A fogger on a robot's deck tilts up by 30° between two fixed supports; this is the left one, 50 a year. From the tilt axis, x forward, z up, and y left from the machine's centre, it holds a 12 mm pivot pin at 0/0 and the 10 mm shoulder of an actuator trunnion at x 53, z −32, stands on two posts with M8 threads at x −17 and 52, y 60, whose tops are at z −86, and must stay outside y 33, where the tilting bush's flange turns. The fogger's flat base lies at z 15 when level; a knock on the muzzle can then press it down with 0.8 kN on this side, 58 mm ahead of the pivot, and most of that force should bypass the actuator, which itself pulls up to 0.56 kN here, outdoors.

An upright wall with a foot turned outward covers every interface in one fold, so this is 4 mm S235, laser-cut, folded and powder-coated. The wall's inner face is at y 33.2, 0.2 mm clear of the bush flange. The 42 mm foot reaches out past both post screws.

Pivot and trunnion holes lie in the same flat wall and are reamed, which keeps their spacing true whatever the fold does.

To catch the knock, the front edge rises into a 16 mm long nose that ends 0.8 mm below the level base. A shim under the base fills that gap, and lifts off with the base when the fogger tilts up. 0.8 kN on its flat, about 12 × 4 mm, is only 17 MPa. Left open, the gap would be too wide to spare the actuator. It pulls level, 32 mm below the pivot, so its rod would have to be drawn out by 0.8 × 32 / 58 = 0.44 mm before the nose touched, and a self-locking screw drive can hold the whole knock before it gives that much: 0.8 × 58 / 32 = 1.45 kN on this side, 2.6 times its own 0.56 kN. So the shim is stainless, about 0.7 mm thick, chosen by feeler gauge at assembly and bonded under the base above the nose with a full bead of epoxy. The fogger is run down to level while the epoxy is wet and the nose greased, so the last 0.1 mm sets as glue and the shim lies on the nose. Even at 17 MPa down its whole 101 mm, the wall then gives only 17 × 101 / 210,000 = 0.008 mm, a hundredth of the open gap, and most of the knock bypasses the actuator. Behind the nose the top edge drops, and it falls further toward the rear. A 34 × 42 mm window opens the wall below the pivot and behind the trunnion.

CAD program (build123d, mm):

```python
"""Left mount cheek, in the machine's coordinates: the tilt axis lies at x 472, z 446, and y counts from the machine's centre."""

import math
from build123d import *

RIGHT, LEFT = -1, 1
CLEAR = {3: 3.4, 4: 4.5, 5: 5.5, 6: 6.6, 8: 9, 10: 11}  # ISO 273 clearance holes
SQUEEZED = 2 / 3  # what is left of a foam's thickness when it is fitted


def toward(start, length, degrees):
    return start[0] + length * math.cos(math.radians(degrees)), start[1] + length * math.sin(math.radians(degrees))


def heading(start, end):
    return math.degrees(math.atan2(end[1] - start[1], end[0] - start[0]))


DECK_TOP = 356
PAD_T = 6
MOUNT_X, MOUNT_T, MOUNT_GAP, MOUNT_FOOT = (441, 538), 4, 33.2, 42
MOUNT_Z = DECK_TOP + PAD_T * SQUEEZED
ELEVATION = (472, 446)
TRUNNION = (525, 414)
MOUNT_TOP, MOUNT_SHOULDER, MOUNT_WINDOW = 458, 432, (489, 408, 34, 42)
REST_L, REST_GAP = 16, 0.8  # a nose under the fogger's base takes a knock on the barrel off the actuator; a shim bonded under the base fills the gap
MOUNT_POST_X, MOUNT_POST_Y = (455, 524), 60
MOUNT_POSTS = [(x, side * MOUNT_POST_Y) for x in MOUNT_POST_X for side in (RIGHT, LEFT)]
BASE_Z = 461
CUT = Mode.SUBTRACT


def outline(corners, plane=Plane.XY):
    """A polygon. A corner is (x, y), or (x, y, radius)."""
    with BuildSketch(plane) as shape:
        Polygon(*[c[:2] for c in corners], align=None)
        for x, y, radius in [c for c in corners if len(c) == 3 and c[2]]:
            fillet(shape.vertices().sort_by_distance((x, y))[0], radius)
    return shape.sketch


def beside(line, gap, closed=False):
    """The corners of a line that runs a gap to the left of the given one."""
    corners = []
    for i, point in enumerate(line):
        before = heading(line[i - 1], point) if i or closed else heading(point, line[1])
        after = heading(point, line[(i + 1) % len(line)]) if i < len(line) - 1 or closed else before
        turn = (after - before + 180) % 360 - 180
        corners.append((*toward(point, gap / math.cos(math.radians(turn / 2)), before + turn / 2 + 90), turn))
    return corners


def folded(line, thickness, radius, plane):
    """The section of a folded sheet whose metal lies to the left of the line."""
    inner = beside(line, thickness)
    near = [(*p, turn and radius + thickness * (turn > 0)) for p, (_, _, turn) in zip(line, inner)]
    far = [(x, y, turn and radius + thickness * (turn < 0)) for x, y, turn in inner]
    return outline(near + far[::-1], plane)


(rear, front), (x, z, wide, high), rest = MOUNT_X, MOUNT_WINDOW, BASE_Z - REST_GAP
with BuildPart() as cheek:
    extrude(folded([(MOUNT_GAP, rest), (MOUNT_GAP, MOUNT_Z), (MOUNT_GAP + MOUNT_FOOT, MOUNT_Z)], MOUNT_T, MOUNT_T, Plane.YZ.offset(rear)), front - rear)
    with BuildSketch(Plane.XZ):
        add(outline([(rear, MOUNT_Z), (front, MOUNT_Z), (front, rest, 3), (front - REST_L, rest, 6), (front - REST_L - 6, MOUNT_TOP, 6),
                     (ELEVATION[0] - 4, MOUNT_TOP, 12), (rear, MOUNT_SHOULDER, 8)]))
        with Locations((x, z)):
            RectangleRounded(wide, high, 6, mode=CUT)
        with Locations(ELEVATION):
            Circle(12 / 2, mode=CUT)
        with Locations(TRUNNION):
            Circle(10.1 / 2, mode=CUT)
    extrude(amount=100, both=True, mode=Mode.INTERSECT)
    with Locations(*[(x, y, MOUNT_Z) for x, y in MOUNT_POSTS if y > 0]):
        Hole(CLEAR[8] / 2)

result = cheek.part
```
